Please design the floor, front and rear of a chiller's coolant tank, plus a support for its two hose ports. It holds water or glycol, at least 2.5 L below the overflow, with a 0.2 L coil inside.

Origin: lower front corner of the left end wall's inner face; mm, x right, y back, z up. The end walls are 177.6 apart, 168 deep and 132 high, with lower corners rounded to 3.8. The cover's top is at z 132.

Fittings to be welded in:
- front: pump outlet, spigot 12, at x 36.8, z 30
- rear: overflow, spigot 12, bore 9.6, at x 44.8, z 118.5; drain, spigot 15.5, at x 44.8, z 15.5

The ports face back at x 18.8 and 57.8, z 199. They are 17 thick with two level flats 14.4 apart. Users tighten cap nuts on them and may pull a hose with 30 N.

The cabinet's rear is at y 182.5, its lid at z 215. The rear's top edge is bent forwards over the tank's rear wall, with its underside at z 212.8. 10 mm of foam goes round the tank, and 6 mm under its floor. Quantity: 1,500 a year.

Floor, front and rear are one strip of 304 stainless steel, laser cut and bent to a U. So no seam runs along the lower front and rear edges, and the remaining seams can be welded from outside. The bends' outer radius of 3.8 mm follows the end walls' corners. After welding the steel is passivated, for water and glycol.

Up to the overflow's lower edge the tank holds 177.6 × 164.2 × 111.8 mm = 3.26 L, or about 3.0 L with the coil in it.

The rear wall runs on upwards as an 82.8 mm wide upstand for the ports, so hose forces go into the tank. The sheet is 1.9 mm thick for its sake: 30 N, 67 mm above the cover, gives 30 × 67 / 49.8 mm³ = 40 MPa. With 1.2 mm it would be 100 MPa. The steel yields at about 210 MPa, so either would hold; but the thicker sheet is four times as stiff, and the ports give less when a hose is pulled.

The port holes have two flats, 14.7 mm apart, which keep a port from turning with its cap nut. The round holes are 0.2 mm larger than their spigots.

The model, in FreeCAD:

```python
"""Tank body. The brief's origin lies at x -106.79, y 200, z 278 here; the axes point the same ways."""

import FreeCAD as App
import Part
from FreeCAD import Vector

Y = Vector(0, 1, 0)
LEFT, RIGHT = -1, 1
T = 1.21
HALF = 140
PORT_X, PORT_Z = {"in": -49, "out": -88}, 477
STUB_X, OVERFLOW_Z, DRAIN_Z = -62, 396.5, 293.5
TANK_X, TANK_Y, TANK_Z = {LEFT: -108, RIGHT: 72}, (200, 368), (278, 410)
TANK_T = 1.9  # the body, which carries the ports and the drain valve
UPSTAND_X = -24
UPSTAND_Z = 489.5
SOCKET_SPIGOT = 15.5
BARB_HOSE = 12
PORT_D = 17
PORT_FLATS = 14.4
PUMP_X = -70
PUMP_Z = 308
OVERFLOW = (Vector(STUB_X, TANK_Y[1], OVERFLOW_Z), Y)
OUTLET = (Vector(PUMP_X, TANK_Y[0], PUMP_Z), -Y)
DRAIN = (Vector(STUB_X, TANK_Y[1], DRAIN_Z), Y)


def block(xs, ys, zs):
    size = [max(span) - min(span) for span in (xs, ys, zs)]
    return Part.makeBox(*size, Vector(min(xs), min(ys), min(zs)))


def hole(point, way, d, reach=2.5):
    return Part.makeCylinder(d / 2, 2 * reach, point - way * reach, way)


def rounded(xs, ys, zs, r):
    """Block with its two bottom edges along X rounded."""
    box = block(xs, ys, zs)
    middle = sum(xs) / 2
    edges = [e for e in box.Edges
             if abs(e.CenterOfMass.z - min(zs)) < 1e-3 and abs(e.CenterOfMass.x - middle) < 1e-3]
    return box.makeFillet(r, edges)


def folded(xs, ys, zs, t=T):
    """Sheet folded up along both sides of its floor; the metal lies inside ys and zs."""
    outer = rounded(xs, ys, zs, 2 * t)
    inner = rounded((xs[0] - 1, xs[1] + 1), (ys[0] + t, ys[1] - t), (zs[0] + t, zs[1] + 1), t)
    return outer.cut(inner)


TANK_INSIDE = (TANK_X[LEFT] + T, TANK_X[RIGHT] - T)

y1, z1 = TANK_Y[1], TANK_Z[1]
body = folded(TANK_INSIDE, TANK_Y, TANK_Z, TANK_T)
upstand = block((TANK_INSIDE[0], UPSTAND_X), (y1 - TANK_T, y1), (z1, UPSTAND_Z))
body = body.fuse(upstand).removeSplitter()

flats = (PORT_FLATS + 0.3) / 2
between_flats = block((-HALF, HALF), (y1 - 5, y1 + 5), (PORT_Z - flats, PORT_Z + flats))
for x in PORT_X.values():
    body = body.cut(hole(Vector(x, y1, PORT_Z), Y, PORT_D + 0.3).common(between_flats))

body = body.cut(hole(*OVERFLOW, BARB_HOSE + 0.2))
body = body.cut(hole(*OUTLET, BARB_HOSE + 0.2))
body = body.cut(hole(*DRAIN, SOCKET_SPIGOT + 0.2))

result = body.removeSplitter()
Part.show(result)
```
